Design the shaft of a stepper motor. z = 0 is the mounting face, positive outward.

- Output: 8 mm h6 to z = 21, with a flat 15 mm long and 0.5 mm deep
- Ball bearings, 8 mm bore, inner rings 12.5 mm outside, tight on the shaft: z = −2 to −9 and −46 to −53. Each needs a stop on its rotor side
- Two toothed iron cores with a ring magnet between them fill z = −13 to −43 and are pressed on from the front. Core bores are 10.5 mm, with a key tab 2.98 mm wide reaching in to 4.35 mm from the axis; the magnet's bore is 10.7 mm. The shaft must not carry the magnet's flux from core to core
- Encoder hub: 5 mm bore, 6.5 mm long, seated at z = −58.6, held by a set screw 2.7 mm behind its seat
- Loads: 75 N across at z = 20, 15 N along, 1.3 N m, up to 3,000 rpm
- 30,000 a year

The magnet rules out ordinary steel, which would short its flux. Stainless 303 is practically non-magnetic and turns well.

Diameters step down both ways from a 12.3 mm collar, so everything goes on from its own end. The collar stops the rear core on one face and the rear bearing on the other, and stays inside the bearing's 12.5 mm inner ring. The cores sit on a 10.52 mm seat with a tapered lead-in; its front end is the front bearing's shoulder.

A keyway 3 mm wide, its floor 4.25 mm from the axis, takes the tabs. The journals are only 4 mm in radius, so it never cuts them. They are ground to 8.005 mm for a tight fit, and the output to 7.995 mm.

At the front bearing's centre the side load gives 75 × 25.5 / 50.3 = 38 MPa. The 4.99 mm tail has a step for the hub and a 0.5 mm flat for its set screw.

CAD program (CadQuery, mm):

```python
"""Shaft."""

import math
import cadquery as cq

FRONT_L = 10.5
STACK_L = 34
REAR_L = 11.5
DRAFT = 1
LEAD_IN = 0.3
SPIGOT_H = 1
BEARING_W = 7
REGISTER_H = 0.8
ROTOR_END_GAP = 0.5  # from the rear core to the rear end cap's spigot, which reaches 1 into the stator; the 1.5 left at the front takes up the tolerances of the stator and both cores
ROTOR_REAR = -FRONT_L - STACK_L + SPIGOT_H + ROTOR_END_GAP
BEARING_END = 8.5  # the bearings' outer faces, beyond each end of the stator
SHAFT_D, SHAFT_OUT, SHAFT_CHAMFER = 7.995, 21, 0.5  # 8 h6
JOURNAL_D, TAIL_D = 8.005, 4.99  # 8 k5, 5 g6
SEAT_D = 10.52  # a straight knurl, whose crests rise to 10.6, bites in the cores' punched bores; drawn plain
COLLAR_D, SEAT_LEAD_L, KEYWAY_W, KEYWAY_AT = 12.3, 1.5, 3, 4.25
FRONT_SHOULDER, REAR_SHOULDER = -FRONT_L + BEARING_END - BEARING_W, -FRONT_L - STACK_L - BEARING_END + BEARING_W
SHAFT_END, CENTRE_DEPTH = -65.5, 2
FLAT_L, FLAT_DEPTH, TAIL_FLAT_L = 15, 0.5, 6
HUB_AT = 1.8
SHAFT_STEP = -(FRONT_L + STACK_L + REAR_L + REGISTER_H + HUB_AT)  # the hub's seat, which sets the encoder's code disc 0.8 from its optical reader


def lean(height, degrees=DRAFT):
    return height * math.tan(math.radians(degrees))


def shaft_section():
    """(radius, z) from the output end to the encoder end; the mounting face is z = 0."""
    out, journal, seat, collar, tail = SHAFT_D / 2, JOURNAL_D / 2, SEAT_D / 2, COLLAR_D / 2, TAIL_D / 2
    return [(out - SHAFT_CHAMFER, SHAFT_OUT), (out, SHAFT_OUT - SHAFT_CHAMFER), (out, 0), (journal, -1), (journal, FRONT_SHOULDER),
            (seat - LEAD_IN, FRONT_SHOULDER), (seat, FRONT_SHOULDER - SEAT_LEAD_L), (seat, ROTOR_REAR), (collar, ROTOR_REAR), (collar, REAR_SHOULDER),
            (journal, REAR_SHOULDER), (journal, SHAFT_STEP + SHAFT_CHAMFER), (journal - LEAD_IN, SHAFT_STEP),
            (tail, SHAFT_STEP), (tail, SHAFT_END + LEAD_IN), (tail - LEAD_IN, SHAFT_END)]


centre = [(lean(CENTRE_DEPTH, 30), SHAFT_OUT), (0, SHAFT_OUT - CENTRE_DEPTH)]
shaft = (
    cq.Workplane("XZ")
    .polyline([(0, SHAFT_END), *reversed(shaft_section()), *centre])
    .close()
    .revolve(360, (0, 0, 0), (0, 1, 0))
)

flat = (
    cq.Workplane("XY", origin=(0, SHAFT_D / 2 - FLAT_DEPTH, SHAFT_OUT - FLAT_L))
    .box(SHAFT_D, 1, FLAT_L, centered=(True, False, False))
)
tail_flat = (
    cq.Workplane("XY", origin=(0, TAIL_D / 2 - FLAT_DEPTH, SHAFT_END))
    .box(TAIL_D, 1, TAIL_FLAT_L, centered=(True, False, False))
)
keyway = (
    cq.Workplane("ZX", origin=(0, KEYWAY_AT, (FRONT_SHOULDER + ROTOR_REAR) / 2))
    .slot2D(FRONT_SHOULDER - ROTOR_REAR + KEYWAY_W, KEYWAY_W)
    .extrude(COLLAR_D / 2)
)

result = shaft.cut(flat).cut(tail_flat).cut(keyway)
```
